The gripper's metal fingertips need a grip surface. Take y along the fingertip from its hinge, x out of its palm face (x = 0) and z across.

The fingertip is 18 mm wide with 0.8 mm chamfers along its sides. Its palm face is flat up to y 17, then bends away round a nose of 9 mm radius. Two holes, 2 mm across and 2 mm deep, lie at y 14, z ±3.5. Two slots, 2.6 mm wide at z ±5.7, open through the palm face from the hinge end up to y 10.8; the links that curl the fingertip move in them.

Wide work touches the flat part. On thin work the digits lean inward, and contact moves about 30° round the nose. The pad must grip at both places with up to 70 N, on metal, glass or plastic that may be wet with oil or coolant. It wears, so a technician must be able to fit a new one in the right place without measuring. Order quantity: 600 a year.

Oil rules out natural rubber, so the pad is NBR. It is moulded in its curved shape, so it lies on the nose without wanting to spring off.

It covers the flat from y 8 to 17 and wraps 48° round the nose, which leaves 18° beyond the contact on thin work. At 15 mm wide it stays on the flat between the chamfers, 0.7 mm from each. The sheet is 0.8 mm thick, so it gives little under load. Only over the ends of the link slots, from y 8 to 10.8, has it no metal behind it. That part of its back gets no glue, which could run into the slots and jam the links.

Small diamond studs, 0.35 mm high, cover the surface in staggered rows. The channels between them give oil somewhere to go. Their sloping sides let the pad leave the mould.

Two pegs on the back, 2 mm across and 1.2 mm long, set its position. The holes are 2 mm deep, so 0.8 mm remains under each peg for glue.

CAD program (CadQuery, mm):

```python
"""Tip pad."""

import math
import cadquery as cq


def polar(radius, angle, centre=(0, 0)):
    return centre[0] + radius * math.cos(math.radians(angle)), centre[1] + radius * math.sin(math.radians(angle))


TIP = 26
TIP_NOSE_R = 9
PAD_WIDTH, PAD_T, STUD, STUD_HIGH, STUD_PITCH = 15, 0.8, 1.25, 0.35, 2.1
PEG_D = 2
PEG_LENGTH = 1.2
PEG_Z = 3.5
TIP_PAD = (8, TIP - TIP_NOSE_R)
TIP_PAD_WRAP = 48
TIP_PEG = 14
span = TIP_PAD
peg = TIP_PEG
wrap = TIP_PAD_WRAP

start, end = span
nose, nose_r = (-TIP_NOSE_R, end), TIP_NOSE_R + PAD_T
length = end - start + math.radians(wrap) * nose_r
rows, columns = int(2 * length / STUD_PITCH) - 1, int(2 * PAD_WIDTH / STUD_PITCH) - 1

stud = cq.Workplane("XY").polygon(4, STUD * math.sqrt(2)).extrude(STUD_HIGH + 0.05, taper=35).val()
studs = []
for row in range(rows):
    along = start + length / 2 + (row - (rows - 1) / 2) * STUD_PITCH / 2
    turn = math.degrees(max(along - end, 0) / nose_r)
    x, y = polar(nose_r - 0.05, turn, (nose[0], min(along, end)))
    for column in range(row % 2, columns, 2):
        z = (column - (columns - 1) / 2) * STUD_PITCH / 2
        plane = cq.Plane(origin=(x, y, z), xDir=(0, 0, 1), normal=(*polar(1, turn), 0))
        studs.append(stud.moved(cq.Location(plane)))

rubber = (
    cq.Workplane("XY")
    .moveTo(0, start)
    .lineTo(PAD_T, start)
    .lineTo(PAD_T, end)
    .threePointArc(polar(nose_r, wrap / 2, nose), polar(nose_r, wrap, nose))
    .lineTo(*polar(TIP_NOSE_R, wrap, nose))
    .threePointArc(polar(TIP_NOSE_R, wrap / 2, nose), (0, end))
    .close()
    .extrude(PAD_WIDTH / 2, both=True)
)
pegs = (
    cq.Workplane("YZ")
    .pushPoints([(peg, PEG_Z), (peg, -PEG_Z)])
    .circle(PEG_D / 2)
    .extrude(-PEG_LENGTH)
)

result = rubber.union(cq.Workplane(obj=cq.Compound.makeCompound(studs))).union(pegs)
```
